- Joins a gauge's pointer to its shaft. Heights count from the back of the pointer, positive toward the window.
- Shaft: 1:20 taper, 2.45 mm across at -3.5, narrowing to 2.23 mm at its end at +0.9, less a 0.2 mm chamfer there.
- Pointer: painted aluminium 0.5 mm thick with a 4.15 mm hole and a round boss of 8.6 mm; permanently joined to the hub.
- Dial face at -3.3, with a 4 mm hole; window at +6.
- The pointer is pressed on at any angle while the gauge is under pressure, and pulled off again at checks.
- Torque in use: below 0.2 N·mm. Vibration, dry or in glycerine.
- Output: 60,000 a year.

Setting at any angle, with later removal, rules out a key or flat, so the hub grips by the shaft's own 1:20 taper. Its bore runs from 2.39 to 2.2 mm, 0.01 mm under the shaft. At this taper that is 0.2 mm of travel; a light tap seats it with only part of that.

A sleeve 3.6 mm across reaches back 2.5 mm. It gives 3.2 mm of grip, up to the shaft's chamfer, and stays 0.8 mm off the dial.

The pointer sits on a 4 mm seat under a cap 6.2 mm across and 0.7 mm thick. Metal behind it is staked out to 4.8 mm, wider than the 4.15 mm hole.

The hub is turned from brass C260, which is ductile enough to stake without cracking.

The model, in OpenSCAD:

```openscad
// Pointer hub.

$fn = 96;

STEM_Z = 14;
FLATS = 22;
POINTER_Z = 36.5;
POINTER_T = 0.5;
HUB_D = 6.2;
HUB_SEAT_D = 4;
HUB_SLEEVE_D = 3.6;
HUB_CAP = 0.7;
HUB_L = 2.5;
PLATE_T = 1.6;
BACK_Z = STEM_Z + FLATS / 2;
FLOOR_Z = BACK_Z + PLATE_T;
JOURNAL_D = 2.5;
PLAY = 0.05;
TIGHT = 0.01;
NOSE_Z = 6.4;
TAPER = 1 / 20;
eps = 0.01;

// A round piece that rises from z = start in steps of [diameter, top].
module stepped(start, steps) {
    rotate_extrude()
        polygon([
            [0, start],
            for (i = [0 : len(steps) - 1])
                each [
                    [steps[i][0] / 2, i == 0 ? start : steps[i - 1][1]],
                    [steps[i][0] / 2, steps[i][1]]
                ],
            [0, steps[len(steps) - 1][1]]
        ]);
}

// The pinion shaft's taper, which takes the pointer at any angle.
function nose_d(z) = JOURNAL_D - PLAY - TAPER * (z - NOSE_Z);

// Diameter of the bore at height z of the hub.
function hub_bore(z) = nose_d(POINTER_Z - FLOOR_Z + z) - TIGHT;  // a light tap seats it, less tight than this

module hub() {
    bottom = -HUB_L - eps;
    top = POINTER_T + HUB_CAP + eps;

    difference() {
        stepped(-HUB_L, [
            [HUB_SLEEVE_D, -0.3],
            [HUB_SEAT_D + 0.8, 0],
            [HUB_SEAT_D, POINTER_T],
            [HUB_D, POINTER_T + HUB_CAP]
        ]);
        translate([0, 0, bottom])
            cylinder(h = top - bottom, d1 = hub_bore(bottom), d2 = hub_bore(top));
    }
}

hub();
```
